The stick of an arcade joystick carries a 35 mm ball on an M6 thread, with the ball's seating face 30.5 mm and its centre 47 mm above the pivot point. Three sleeves run on the lower part with 8.1 mm bores: a ball joint whose top face, 2.7 mm above the pivot point and countersunk to 9.2 mm round the bore, takes 300 N from above, a sliding ring, and a spring-loaded sleeve whose lower end must be held 27 mm below the pivot point, also against a 100 N pull. The ball is pushed sideways with up to 100 N, again and again, and sweaty hands touch the upper part. The ball must be tightened from above while the stick is held from below, nothing may reach more than 35 mm below the pivot point, and 60,000 are made a year.

Bending sets the size. At the pivot 100 x 47 = 4700 N·mm acts on the 8 mm stem, giving 94 MPa. Above it the shaft is 10 mm, and the step between them is the shoulder that presses on the joint. A 0.6 mm radius in its root eases the stress there.

It is turned from free-cutting steel bar, 11SMnPb30, and chrome plated against sweat. A 5 mm groove, 0.75 mm wide, takes a standard E-clip under the lowest sleeve. The end below it has a screwdriver slot 1.2 mm wide, for holding the shaft while the ball is tightened.

The M6 stud is 11.5 mm long with a 4.6 mm relief behind the thread, so the ball seats hard on the shoulder. That seat carries the bending. With a loose ball the relief would see 100 x 16.5 / 9.56 = 173 MPa.

CAD program (CadQuery, mm):

```python
"""Shaft, upright, with its lower end at z = 0 and the pivot point at z = 31."""

from math import radians, tan
import cadquery as cq

SHAFT_D, SHAFT_CHAMFER = 10, 0.5
STEM_D, ROOT_R = 8, 0.6
STUD_D = 6
STUD_L = 11.5
RELIEF_D, RELIEF_W, RELIEF_R, RELIEF_RAMP = 4.6, 2.5, 0.6, 30       # width, radii and ramp of DIN 76-B
GROOVE_D = 5
GROOVE_W = 0.75
DRIVER_W, DRIVER_DEPTH = 1.2, 1.5       # screwdriver slot
BALL_RISE = 42.5
BALL_FLAT = 16.5
PIVOT_DEPTH = 4.5
PIVOT_CROWN = 2.7
PLATE_TOP = 35.5
NOSE_Z = 4
PIVOT_Z = PLATE_TOP - PIVOT_DEPTH
SHOULDER_Z = PIVOT_Z + PIVOT_CROWN
BALL_Z = PLATE_TOP + BALL_RISE
STUD_Z = BALL_Z - BALL_FLAT
RAMP_L = (STUD_D - RELIEF_D) / 2 / tan(radians(RELIEF_RAMP))


def vertex_near(x, z):
    return cq.selectors.NearestToPointSelector((x, z, 0))


stem, neck, stud, relief, c = STEM_D / 2, SHAFT_D / 2, STUD_D / 2, RELIEF_D / 2, SHAFT_CHAMFER
top, lead, ramp_z = STUD_Z + STUD_L, stud - relief, STUD_Z + RELIEF_W - RAMP_L
section = (
    cq.Sketch()
    .polygon([(0, 0), (stem - c, 0), (stem, c), (stem, SHOULDER_Z), (neck, SHOULDER_Z), (neck, STUD_Z - c),
              (neck - c, STUD_Z), (relief, STUD_Z), (relief, ramp_z), (stud, STUD_Z + RELIEF_W), (stud, top - lead),
              (relief, top), (0, top), (0, 0)])
    .vertices(vertex_near(stem, SHOULDER_Z)).fillet(ROOT_R).reset()
    .vertices(vertex_near(relief, STUD_Z) + vertex_near(relief, ramp_z)).fillet(RELIEF_R).reset()
    .push([((GROOVE_D + stem) / 2, NOSE_Z - GROOVE_W / 2)]).rect(stem, GROOVE_W, mode="s").reset()
)
shaft = cq.Workplane("XZ").placeSketch(section).revolve(360, (0, 0, 0), (0, 1, 0))
driver_slot = cq.Workplane("XY").box(STEM_D, DRIVER_W, DRIVER_DEPTH, centered=(True, True, False))

result = shaft.cut(driver_slot)
```
